- Ties two lengthwise keels together inside a drone's frame, between belly plate and battery tray.
- Datum: top of the belly plate, midway between the keels.
- Keels: inner faces at x = ±76.7; one M3 screw through each at z = 26, reaching 6 mm in.
- Tray: underside at z = 30. At x = ±50.3 an M3 x 12 screw comes up through this part and the 1 mm tray, and needs 5 mm of thread in a bracket above.
- Belly plate: 1.5 mm sheet, with no support under it between the keels. M3 screws from below at x = ±25, reaching 4.5 mm in. A 1.6 mm nylon floor lies on the plate, with 10 mm holes there; it must not be clamped.
- A 5 mm cable crosses at x = 0, z = 14.
- Loads: 470 N down at each bracket screw from the arms; twist from a landing on one leg, 320 N.
- 400 a year.

The loads enter at a few screws, so I join those points with bars and leave the rest open. It is a flat truss, laser-cut from 6 mm 7075 plate and then drilled and tapped.

Two feet, 6 mm wide, stand on the belly plate through the floor's holes. From each foot one bar rises to the bracket screw and one to the middle of the top chord. That leaves the space under the middle free for the cable.

The slanting bars are 2.4 mm wide. If one slanting bar took all of a bracket's 470 N, it would see 629 N / 14.4 mm² = 44 MPa. That leaves out bending, which is far heavier, as shown below. The landing twist may be heavier still and needs a test.

At the bracket screws the seat is 10 mm high, and it keeps that height out to the ends, where the keel screws go in. An M3 x 12 would have only 1 mm of thread above the tray, so I ask the frame's designer for an M3 x 16 at x = ±50.3, which has the 5 mm.

Bending sets the height of the seat and of the top chord. The belly plate is thin sheet and can't hold the feet up, so each 470 N goes out to the keel, 26.4 mm from the bracket screw. With the keel joint taken as a hinge, that bends the seat with 12.4 N m. Beside the 3.2 mm hole it has 2.8 mm of width. A seat 6 mm high, to suit the M3 x 12, would have 16.8 mm³ there and see 740 MPa, where 7075-T6 yields at about 500 MPa. At 10 mm it has 46.7 mm³ and sees 266 MPa.

The same 12.4 N m goes on into the top chord. If that were a 2.4 mm bar too, it and the slanting bar would have only 5.76 mm³ each, and even if they shared the bending equally they would see about 1080 MPa. So the top chord is a solid bar from seat to seat, from z = 20 to z = 28.5. With 72 mm³ it carries the 12.4 N m alone at 172 MPa, and it clears the cable by 3.5 mm.

The part in CadQuery (millimetres):

```python
"""Cross beam. Between the keels. Cables pass under its middle."""

import math

import cadquery as cq

ARM_ANGLES = [60 * k for k in range(6)]
PITCH = {2: 0.4, 2.5: 0.45, 3: 0.5, 4: 0.7, 6.35: 0.706, 8: 1.25, 12: 1}  # 6.35 is the 1/4-36 of an SMA socket
SHELL_WALL = 1.6
BRACKET_SCREW = 17
BRACKET_TAP = (6, 7.5)
CORNER_BRACKETS = (130, 162)
ARM = math.radians(ARM_ANGLES[1])
KEEL_X, BEAM_HEAD = (CORNER_BRACKETS[0] * math.cos(ARM) - s * BRACKET_SCREW * math.sin(ARM) for s in (-1, 1))
KEEL_H = 30
KEEL_T, KEEL_BAR, KEEL_SEAT, KEEL_RELIEF, CLOSE_HOLE = 6, 2.4, 10, 1.5, 3.2  # the relief keeps the top chord clear of the tray; close holes keep the joints from shifting
FOOT_W = 6
FOOT_H = SHELL_WALL + 0.3
BOSS_H = 9
BEAM_FOOT = 25
BEAM_SCREW_Z = 26
BEAM_TAP = (7.5, 9)


def tapped(d, thread, depth):
    """A blind tapped hole toward -z, with its drill's point."""
    core = d - PITCH[d]
    return (
        cq.Workplane("XZ")
        .polyline([
            (0, 0),
            (d / 2, 0),
            (d / 2, -thread),
            (core / 2, -thread),
            (core / 2, -depth),
            (0, -depth - 0.3 * core),
        ])
        .close()
        .revolve(360, (0, 0, 0), (0, 1, 0))
    )


def truss(bars, blocks):
    """A symmetric frame with round inside corners, from one half: bars from point to point, and blocks from corner to corner."""
    half = cq.Workplane("XZ", origin=(0, KEEL_T / 2, 0))
    for (x0, z0), (x1, z1) in bars:
        length = math.hypot(x1 - x0, z1 - z0)
        angle = math.degrees(math.atan2(z1 - z0, x1 - x0))
        half = (
            half.moveTo((x0 + x1) / 2, (z0 + z1) / 2)
            .slot2D(length + KEEL_BAR, KEEL_BAR, angle)
            .extrude(KEEL_T)
        )
    for left, low, right, high in blocks:
        half = (
            half.moveTo((left + right) / 2, (low + high) / 2)
            .rect(right - left, high - low)
            .extrude(KEEL_T)
        )
    side = half.union(half.mirror("YZ")).faces("<Y").val()

    # offsetting out and back again rounds the inside corners only
    outline = side.outerWire().offset2D(1)[0].offset2D(-1)[0]
    windows = [w.offset2D(-1)[0].offset2D(1)[0] for w in side.innerWires()]
    return cq.Workplane(obj=cq.Solid.extrudeLinear(outline, windows, cq.Vector(0, KEEL_T, 0)))


SEAT_Z, SEAT_HALF, BEAM_END = KEEL_H - KEEL_SEAT, 4, KEEL_X - KEEL_T / 2
KNEE, EAVES = FOOT_H + KEEL_BAR / 2 + 1, KEEL_H - KEEL_RELIEF - KEEL_BAR / 2


def foot_block(at):
    return at - FOOT_W / 2, 0, at + FOOT_W / 2, BOSS_H


def beam_truss():
    foot, head = BEAM_FOOT, BEAM_HEAD - SEAT_HALF
    bars = [((0, EAVES - 1), (foot - 1.5, KNEE)), ((foot + 1.5, KNEE), (head, EAVES - 1))]
    chord = (-2, SEAT_Z, head, KEEL_H - KEEL_RELIEF)  # carries the bending from seat to seat; its two halves overlap in the middle
    return truss(bars, [chord, (head - 2, SEAT_Z, BEAM_END, KEEL_H), foot_block(foot)])


beam = beam_truss()
for s in (-1, 1):
    foot_tap = tapped(3, *BRACKET_TAP).rotate((0, 0, 0), (1, 0, 0), 180)
    beam = beam.cut(foot_tap.translate((s * BEAM_FOOT, 0, 0)))
    end_tap = tapped(3, *BEAM_TAP).rotate((0, 0, 0), (0, 1, 0), 90 * s)
    beam = beam.cut(end_tap.translate((s * BEAM_END, 0, BEAM_SCREW_Z)))

close_holes = (
    cq.Workplane("XY", origin=(0, 0, KEEL_H))
    .pushPoints([(s * BEAM_HEAD, 0) for s in (-1, 1)])
    .circle(CLOSE_HOLE / 2)
    .extrude(-(KEEL_SEAT + 1))
)

result = beam.cut(close_holes)
```
